Two 2.5 mm ASA shell halves of a rescue multicopter meet edge to edge along the ridge behind the cabin, and this part backs the seam from inside. Measure along a straight line from a start on the ridge, 38 mm behind the seam's front end, with heights square to it. The outer ridge follows straight runs that meet at 0 mm (height 0), 231 (+3.7), 322 (-14.6) and 441 mm (0), with the two middle corners softly rounded. Each half falls about 2° away from the ridge, fading to flat over the last 70 mm. Other backing pieces leave room from 15 mm ahead of the start to 443 mm. Rotor wash loads the seam with about 0.2 N per mm. The craft stands outdoors in sun and rain, and 50 pieces are needed a year.

A seam of two thin edges has almost no area for cement, so the strap gives it some: 30 mm of width, 15 mm on each half. At 0.2 N per mm the cement carries about 0.01 MPa. The strap's real work is to line the two edges up.

It has to follow the ridge's bends and its slight fall to each side, which a flat strip would not do. I thermoform it from ASA sheet, the same plastic as the shell, so both take the same cement and grow alike in the sun. A forming tool is affordable at 50 a year because the piece is small and shallow.

The strap is 2 mm thick and 441 mm long, which keeps it clear of its neighbours. Its outer face lies 0.15 mm inside the shell's inner face, and that gap is the room for cement.

CAD program (CadQuery, mm):

```python
"""Spine strap. The origin is the middle of the 441 mm measuring line, 220.5 mm behind its start; x runs aft and z out of the hull."""

import math
import cadquery as cq

Y = cq.Vector(0, 1, 0)
ARM_X = 850
REAR_Z = 1000
SPAR_END = 287
SHELL_ROOM = 3.6
NOSE_X, TAIL_X, WALL = -1325, 1335, 2.5
TAIL_SEAM = 1040
STRAP_W, STRAP_T, STRAP_GAP = 30, 2, 0.15  # a strap behind each seam lines the panels up and carries the joint
SPINE_STRAP_X = 738
PAD_Y = SPAR_END + (SHELL_ROOM + WALL) / 2
HOOD_ANGLE, HOOD_FALL, HOOD_FOOT = 33, 2.5, (-1217, 935)
DRAFT = math.tan(math.radians(HOOD_FALL)) / math.cos(math.radians(HOOD_ANGLE))  # the halves fall away from the centre line
ROOF_Z, RIM_FRONT, RIM_REAR, LEDGE_END = 1702, (-1306, 942), (-1130, 1030), -1198


def hood(x):
    return HOOD_FOOT[1] + math.tan(math.radians(HOOD_ANGLE)) * (x - HOOD_FOOT[0])


def rim(x):
    return RIM_FRONT[1] + (RIM_REAR[1] - RIM_FRONT[1]) * (x - RIM_FRONT[0]) / (RIM_REAR[0] - RIM_FRONT[0])


DECK = [(NOSE_X, 922), (*RIM_FRONT, 10), (*RIM_REAR, 20), (-1058, hood(-1058), 12), (-572, hood(-572), 18), (-480, 1362, 20), (-90, 1646, 20), (12, ROOF_Z, 12),
        (470, ROOF_Z, 40), (565, 1650, 40), (1205, 1058, 30), (1290, 1026, 20), (TAIL_X, 900)]
SPINE = [(NOSE_X, 0), (RIM_FRONT[0], 0, 10), (LEDGE_END, hood(LEDGE_END) - rim(LEDGE_END), 10), (RIM_REAR[0], hood(RIM_REAR[0]) - RIM_REAR[1], 20), (-1058, 0, 12),
         (550, 0, 24), (662, 90, 24), (890, 40, 22), (935, 0, 22), (TAIL_X, 0)]  # the middle strip above the deck: nose scoop and dorsal spine
STRIP_Y = [(NOSE_X, 110), (-1298, 142, 16), (-1200, 148, 20), (-1090, 161, 20), (-1000, 150, 40), (-600, 140, 50), (0, 70, 50), (560, 66, 50), (700, 45, 50), (920, 40, 20), (1040, 90, 20), (1290, 84, 20), (TAIL_X, 50)]
STEP_W = [(NOSE_X, 14), (-100, 14, 50), (500, 22, 50), (680, 40, 50), (920, 34, 30), (1040, 14, 30), (TAIL_X, 14)]
EDGE_Y = [(NOSE_X, 151), (-1298, 176, 16), (-1090, 199, 40), (-560, 184, 40), (-56, 142, 30), (20, 121, 25), (540, 126, 60), (880, 120, 60), (1020, 142, 30), (1290, 140, 25), (TAIL_X, 104)]
EDGE_ROUND = [(NOSE_X, 16), (1200, 16, 40), (1290, 26, 20), (TAIL_X, 26)]
SHOULDER_Y = [(NOSE_X, 162), (-1296, 187, 18), (-1050, 228, 100), (-540, 246, 80), (0, 176, 80), (520, 192, 80), (920, 222, 120), (1280, 166, 40), (TAIL_X, 128)]
SHOULDER_DROP = [(NOSE_X, 11), (-1250, 40, 50), (-1000, 105, 120), (1200, 110, 80), (TAIL_X, 50)]
WAIST_Y = [(NOSE_X, 164), (-1296, 190, 18), (-1120, 248, 100), (-900, 286, 110), (-600, 292, 120), (480, 292, 120), (960, 288, 150), (1280, 178, 50), (TAIL_X, 134)]
WAIST_TOP = [(NOSE_X, 904), (-1200, 862, 80), (-1000, 850, 100), (-500, 1000, 150), (400, 990, 150), (850, 1130, 120), (1280, 880, 50), (TAIL_X, 820)]
WAIST_LOW = [(NOSE_X, 896), (-1200, 790, 80), (-1000, 680, 120), (-760, 570, 130), (780, 560, 150), (1050, 750, 120), (TAIL_X, 770)]
BELLY_Y = [(NOSE_X, 146), (-1200, 152, 80), (-800, 262, 130), (800, 262, 120), (1280, 140, 50), (TAIL_X, 115)]
KEEL = [(NOSE_X, 876), (-1200, 718, 60), (-1040, 612, 90), (-800, 526, 130), (0, 520, 200), (810, 500, 110), (1080, 655, 130), (1300, 688, 30), (TAIL_X, 720)]
RIDGE = [(NOSE_X, 0), (-1190, 0, 20), (-1130, 1, 20), (-400, 1, 20), (-150, 0, 20), (620, 0, 20), (700, 1, 20), (980, 1, 20), (1020, 0, 18), (TAIL_X, 0)]
PADS = [(-875, 850, 150, 152, 0.68), (ARM_X, REAR_Z, 95, 95, 1.9)]  # flats under the collars, the front one a fender: x, z, half sizes, fade
SCALLOP_X, SCALLOP_Z, SCALLOP_R, SCALLOP_DEPTH, SCALLOP_END = 690, 1300, 190, 22, 1020  # hollow behind the door


def line(points, x):
    """The value of a loft line at x: straight runs joined by parabolic blends."""
    slopes = [(b[1] - a[1]) / (b[0] - a[0]) for a, b in zip(points, points[1:])]
    value = points[0][1] + slopes[0] * (x - points[0][0])
    for (at, _, blend), before, after in zip(points[1:-1], slopes, slopes[1:]):
        value += (after - before) * (max(x - at, 0) + max(blend - abs(x - at), 0) ** 2 / (4 * blend))
    return value


def ease(t):
    t = min(max(t, 0), 1)
    return t ** 3 * (10 - 15 * t + 6 * t * t)


def sculpt(x, y, z):
    """The flank's half width with the hollow behind the door and the flats under the collars."""
    side = ease((y - 120) / 130)
    inside = SCALLOP_R - math.hypot(max(SCALLOP_X - x, 0), max(SCALLOP_Z - z, 0))
    y -= side * SCALLOP_DEPTH * ease(inside / 110) * ease((SCALLOP_END - x) / 350)
    for at, high, long, tall, fade in PADS:
        y += side * (PAD_Y - y) * ease((0.94 + fade - math.hypot((x - at) / long, (z - high) / tall)) / fade)
    return y


def outline(x):
    """The right half of the skin at x as points (y, z), from the top to the keel: a cubic spline on the loft lines."""
    deck, spine, strip, step, edge, waist, belly, bottom = (line(each, x) for each in (DECK, SPINE, STRIP_Y, STEP_W, EDGE_Y, WAIST_Y, BELLY_Y, KEEL))
    fall = DRAFT * line(RIDGE, x)
    top = [complex(y, deck + rise - fall * y) for y, rise in ((0, spine), (strip / 2, spine), (strip - 10, spine), (strip, spine), (strip + step, 0), (edge - line(EDGE_ROUND, x), 0), (edge, 0))]
    shoulder = complex(line(SHOULDER_Y, x), deck - line(SHOULDER_DROP, x))
    upper, lower = complex(waist, line(WAIST_TOP, x)), complex(waist, line(WAIST_LOW, x))
    runs = [(top[-1], shoulder, (0.2, 0.6, 1)), (shoulder, upper, (0.15, 0.4, 0.7, 1)), (upper, lower, (0.25, 0.5, 0.75, 1))]
    net = [*top, *(a + (b - a) * t for a, b, shares in runs for t in shares), *(complex(y, bottom + DRAFT * y) for y in (belly, 0.6 * belly, 0))]
    net = [2 * net[0] - net[1], *net, 2 * net[-1] - net[-2]]
    points = [(a * (1 - t) ** 3 + b * (3 * t ** 3 - 6 * t * t + 4) + c * (1 + 3 * t + 3 * t * t - 3 * t ** 3) + d * t ** 3) / 6
              for a, b, c, d in zip(net, net[1:], net[2:], net[3:]) for t in (0, 1 / 3, 2 / 3)]
    return [complex(sculpt(x, p.real, p.imag), p.imag) for p in [*points, net[-2]]]


def frame_line(x, inset):
    """The outline at x, moved in by inset square to the skin."""
    here, ahead, behind = outline(x), outline(x + 0.5), outline(x - 0.5)
    beside = [-here[1].conjugate(), *here, -here[-2].conjugate()]
    points = []
    for before, point, after, a, b in zip(beside, here, beside[2:], ahead, behind):
        outward = 1j * (after - before) / abs(after - before)
        point -= outward * inset * math.hypot(1, ((a - b) / outward).real)
        points.append(cq.Vector(x, point.real, point.imag))
    return points


def flank(first, last, step, inset=0):
    """The right half of the skin between two stations, as one face."""
    count, wires = 2 * round((last - first) / step / 2) + 1, []
    for k in range(count + 1):
        points = frame_line(first + (last - first) * k / count, inset)
        middle = (points[0] + points[-1]) * 0.5
        wires.append(cq.Wire.assembleEdges([
            cq.Edge.makeLine(middle, points[0]),
            cq.Edge.makeSpline(points, parameters=list(range(len(points)))),
            cq.Edge.makeLine(points[-1], middle),
        ]))
    faces = [face for face in cq.Solid.makeLoft(wires).Faces() if face.geomType() == "BSPLINE"]
    return max(faces, key=lambda face: face.Center().y)


def skin(first, last, step, inset=0):
    """The whole hull between two stations."""
    right = flank(first, last, step, inset)
    edges = sorted(right.Edges(), key=lambda edge: edge.Center().x)
    ends = [cq.Face.makeFromWires(cq.Wire.assembleEdges([edge, edge.mirror("XZ")])) for edge in (edges[0], edges[-1])]
    return cq.Solid.makeSolid(cq.Shell.makeShell([right, right.mirror("XZ"), *ends]))


def crown(x):
    return cq.Vector(x, 0, line(DECK, x) + line(SPINE, x))


OVERRUN = 8
STRAP_FACE, STRAP_BACK = WALL + STRAP_GAP, WALL + STRAP_GAP + STRAP_T

# the stretch of the middle seam: z points out of the hull
SEAM_FIRST, SEAM_LAST = SPINE_STRAP_X, TAIL_SEAM - STRAP_W // 2 - 2
SEAM_START, SEAM_END = crown(SEAM_FIRST), crown(SEAM_LAST)
SEAM_RUN = SEAM_END - SEAM_START
SEAM_LENGTH = round(SEAM_RUN.Length)
SEAM_PLACE = cq.Location(cq.Plane(origin=(SEAM_START + SEAM_END) * 0.5, xDir=SEAM_RUN, normal=SEAM_RUN.cross(Y)))


def under_seam(inset, margin=0):
    """The hull under the seam, in the seam's own frame."""
    hull = skin(SEAM_FIRST - 60, SEAM_LAST + 60, 9, inset).moved(SEAM_PLACE.inverse)
    block = cq.Workplane("XY").box(SEAM_LENGTH + 2 * margin, STRAP_W + 2 * margin, 80 + 2 * margin)
    return cq.Workplane(obj=hull).intersect(block)


result = under_seam(STRAP_FACE).cut(under_seam(STRAP_BACK, OVERRUN))
```
